A robot's tool shaft turns from -180 to +180 degrees, with stops 5 degrees past each end, and on power-up the controller must know which way home lies from a single slotted optical switch: dark from +10 to +180, light elsewhere. The part that does this sits on the shaft's 12 mm end, which has a flat 5 mm from the axis, and is clamped by an M12 locknut, 18 mm across flats. At zero the flat faces directly away from the switch, whose 5 mm wide slot opens 22 mm from the axis and ends at 30 mm; 400 a year are needed.

One switch can tell direction if the vane covers half a turn instead of a narrow mark: dark means turn back, light means turn on. At the ends this misleads, for +180 and -180 are the same place to the disc: between +180 and its stop the switch is light, between -180 and its stop dark, and the shaft is sent against the stop. The longest true way home is 190 degrees, so if the switch has not changed after 200, the controller must turn the shaft the other way and take the second change as home. From +10 to +180 is 170 degrees, so the vane is a sector of that angle, starting at the shaft's flat and running anticlockwise seen from above.

Its radius of 27 mm reaches 5 mm into the slot and stays 3 mm off the bottom. The rest is a 34 mm disc, which passes 5 mm clear of the switch.

The hole is D-shaped, 12.2 mm with its flat at 5.1 mm, so the disc goes on nearly right, but its 0.1 mm of play all round lets it turn up to 3.6 degrees either way until the locknut is tight. The home angle must therefore be measured once on each robot, after tightening, and stored in the controller. Upside down the disc would still fit, so the assembler must mind the vane's side. Steel sheet of 1 mm leaves 2 mm of air on each side in the slot and bears the locknut's clamping. It is laser cut and zinc plated.

The model, in FreeCAD:

```python
"""Flag disc."""

import math

import FreeCAD as App
import Part
from FreeCAD import Vector

FLAG_T = 1
SHAFT_D = 12
DISC_D = 34
DISC_REACH = 27
R_HOME = 10  # the disc's vane darkens the switch from here to +180, which tells the controller the way home
SHAFT_FLAT = 5


def polar(r, angle):
    """A point in the XY plane at a radius and an angle in degrees."""
    a = math.radians(angle)
    return Vector(r * math.cos(a), r * math.sin(a), 0)


def arc(r, start, end):
    """An arc about the origin between two angles in degrees."""
    return Part.Arc(polar(r, start), polar(r, (start + end) / 2), polar(r, end)).toShape()


def d_hole(thickness):
    """For the shaft's upper end with its flat."""
    r = (SHAFT_D + 0.2) / 2
    y = -SHAFT_FLAT - 0.1
    x = math.sqrt(r**2 - y**2)
    right, left = Vector(x, y, 0), Vector(-x, y, 0)
    bow = Part.Arc(right, Vector(0, r, 0), left).toShape()
    flat = Part.makeLine(left, right)
    return Part.Face(Part.Wire([bow, flat])).extrude(Vector(0, 0, thickness))


vane_start = -90
vane_end = vane_start + 180 - R_HOME

rim = arc(DISC_REACH, vane_start, vane_end)
disc = arc(DISC_D / 2, vane_end, vane_start + 360)
outline = Part.Wire([
    rim,
    Part.makeLine(polar(DISC_REACH, vane_end), polar(DISC_D / 2, vane_end)),
    disc,
    Part.makeLine(polar(DISC_D / 2, vane_start), polar(DISC_REACH, vane_start)),
])

part = Part.Face(outline).extrude(Vector(0, 0, FLAG_T))
part = part.cut(d_hole(FLAG_T))

result = part
Part.show(result)
```
